The spray tank of a crop drone has two threaded openings in its flat underside, one for the outlet and one for draining. This fitting makes each opening. Datum: the tank's outer face at the hole's centre.
- Tank: polyethylene (HDPE), 3 mm wall, 22 mm hole.
- Outlet elbow: M16 x 1.5 male thread, 12 mm long, with a 12 mm strainer that passes up into the tank. Drain plug: same thread, with a sealing flange 32 mm across. Both screw in from below.
- Permanently tight to the tank; the drain is opened by hand every day.
- Holds 10 litres of pesticide or liquid fertiliser, at up to 2.5 g in flight.
- The tank should empty as far as possible.
- Quantity: 400 a year.

A joint that stays tight on polyethylene is a weld, so the fitting has to be HDPE too. It is round, which lets me turn it from bar and spin-weld it on.

A spigot 21.8 mm in diameter centres it in the hole. It is 2 mm long, 1 mm less than the wall's thickness, to leave room for the weld: spinning melts away about 0.5 mm under the flange, so the spigot ends about 0.5 mm below the tank's floor. At the full 3 mm it would end that much above the floor and hold back a little liquid. The flange outside is 40 mm across, which gives a ring of about 880 mm² around the hole for the weld.

Below the flange the body tapers to 32 mm, the width of the drain plug's sealing flange, and ends 17 mm under the tank. The M16 x 1.5 thread runs right through, 19 mm in all. The fittings use 12 mm of it, and the strainer passes through the rest. Around the thread at least 8 mm of plastic remains at the tip, for the daily tightening.

The model, in CadQuery:

```python
"""Tank boss. A threaded fitting, spin-welded into the tank's bottom."""

import cadquery as cq

BOSS_D = 40
BOSS_TIP = 32
BOSS_H = 17
BOSS_THREAD = 16
BOSS_SPIGOT = 22
BOSS_SPIGOT_L = 2  # the weld draws it in by about 0.5, and it still ends below the tank's floor


def turned(*points):
    """A round piece, from the (radius, height) corners of half its section."""
    return cq.Workplane("XZ").polyline(points).close().revolve(360, (0, 0, 0), (0, 1, 0))


r = BOSS_SPIGOT / 2 - 0.1
boss = turned(
    (BOSS_THREAD / 2, BOSS_SPIGOT_L),
    (r, BOSS_SPIGOT_L),
    (r, 0),
    (BOSS_D / 2, 0),
    (BOSS_D / 2, -3),
    (BOSS_TIP / 2, -BOSS_H),
    (BOSS_THREAD / 2, -BOSS_H),
)

result = boss
```
